When a chip mounter parks a vacuum nozzle, its changer traps the nozzle by a disc and sets its angle by two flats; this part provides both. Measure from the disc's rear face, which lies against a 10 mm steel body. The disc is 16 mm across and 1.5 mm thick. Ahead of it comes an 11.8 mm boss with flats 10.3 mm apart at the foot, one of them facing the same way as the screw hole in the body's side.

The part sits on the body's knurled spigot: 5.2 mm for the first 1 mm, then 6 mm up to 3.5 mm. A 3.7 mm spring stands on the spigot's end and must move freely, and a 4.3 mm collar comes back to 8.1 mm. The changer may pull forward on the disc with 30 N. Keep it under 2 g; we make 5,000 a year.

At about 0.6 cm³ this shape weighs 4.6 g in steel but 0.85 g in acetal, so the 2 g limit rules steel out. Moulding it straight over the spigot saves a fastening. The plastic fills the 5.2 mm neck and grips the knurl, so it can neither slide off nor turn. The neck's step has 7.0 mm² of projected area, so a centred pull of 30 N presses on it with 4.3 MPa, and one 6.9 mm off centre with about 27 MPa.

The boss has 1° of draft for the mould. Its last 1.2 mm is bevelled at 28°, over the flats too, to lead it into the changer's pocket. It ends at 5.8 mm, 2.3 mm short of the collar. A 4.2 mm recess leaves the spring 0.25 mm all round. Blends of 0.25 mm at the boss's foot and 0.4 mm at the disc's front rim avoid sharp corners.

CAD program (CadQuery, mm):

```python
"""Flange. The origin is the centre of the disc's rear face, and the boss points to +z.

Sizes named _Z run from the nozzle's rear end, 13 mm behind that face.
"""

import math
import cadquery as cq

EDGE = 0.1  # threshold for picking the boss's corner edges
LEAD_IN = 0.3  # at bores and shaft ends
FLANGE_Z = 13
SPIGOT_D, SPIGOT_Z = 6, 16.5  # its end is the spring's seat
KEY_D, KEY_W = 5.2, 1  # groove that locks the flange on the spigot
SPIGOT_R = 0.4  # leaves no notch in the plastic
FLANGE_D, FLANGE_T = 16, 1.5
RIM_R = 0.4
BOSS_D, BOSS_FLATS = 11.8, 10.3  # at the foot
BOSS_Z = 18.8
BOSS_DRAFT = 1
BEVEL_L, BEVEL_ANGLE = 1.2, 28
CORNER_R, BLEND_R = 0.8, 0.25
RECESS_D = 4.2
RING_D, RING_DEPTH = 5.3, 0.1  # shallow step round the recess
FLANGE_L = BOSS_Z - FLANGE_Z


def boss_side(half_width):
    """Half section of the boss: a drafted wall, then the bevel that leads it into the changer's pocket."""
    wall = FLANGE_L - BEVEL_L
    waist = half_width - (wall - FLANGE_T) * math.tan(math.radians(BOSS_DRAFT))
    crown = waist - BEVEL_L * math.tan(math.radians(BEVEL_ANGLE))
    return [(half_width, FLANGE_T), (waist, wall), (crown, FLANGE_L)]


seat = SPIGOT_Z - FLANGE_Z

# Boss, with two flats
side = boss_side(BOSS_FLATS / 2)
flats = (
    cq.Workplane("XZ")
    .polyline(side + [(-x, z) for x, z in reversed(side)])
    .close()
    .extrude(BOSS_D, both=True)
)
boss = (
    cq.Workplane("XZ")
    .polyline([(0, FLANGE_T), *boss_side(BOSS_D / 2), (0, FLANGE_L)])
    .close()
    .revolve(360, (0, 0, 0), (0, 1, 0))
    .intersect(flats)
)
boss = (
    boss.edges()
    .filter(lambda e: e.BoundingBox().zlen > EDGE and abs(e.Center().y) > EDGE)
    .fillet(CORNER_R)
)
boss = boss.faces(">Z").edges().fillet(BLEND_R)

# Disc
disc = cq.Workplane("XY").circle(FLANGE_D / 2).extrude(FLANGE_T).edges(">Z").fillet(RIM_R)
inside = FLANGE_D / 2 - RIM_R - EDGE
foot = cq.selectors.BoxSelector(
    (-inside, -inside, FLANGE_T - EDGE), (inside, inside, FLANGE_T + EDGE), boundingbox=True
)
flange = disc.union(boss).edges(foot).fillet(BLEND_R)

# Room of the spigot, the spring's recess and the step round it
room = (
    cq.Workplane("XZ")
    .moveTo(0, 0)
    .lineTo(KEY_D / 2, 0)
    .lineTo(KEY_D / 2, KEY_W)
    .lineTo(SPIGOT_D / 2 - LEAD_IN, KEY_W)
    .lineTo(SPIGOT_D / 2, KEY_W + LEAD_IN)
    .lineTo(SPIGOT_D / 2, seat - SPIGOT_R)
    .tangentArcPoint((SPIGOT_D / 2 - SPIGOT_R, seat), relative=False)
    .lineTo(RECESS_D / 2, seat)
    .lineTo(RECESS_D / 2, FLANGE_L - RING_DEPTH)
    .lineTo(RING_D / 2, FLANGE_L - RING_DEPTH)
    .lineTo(RING_D / 2, FLANGE_L)
    .lineTo(0, FLANGE_L)
    .close()
    .revolve(360, (0, 0, 0), (0, 1, 0))
)

result = flange.cut(room)
```
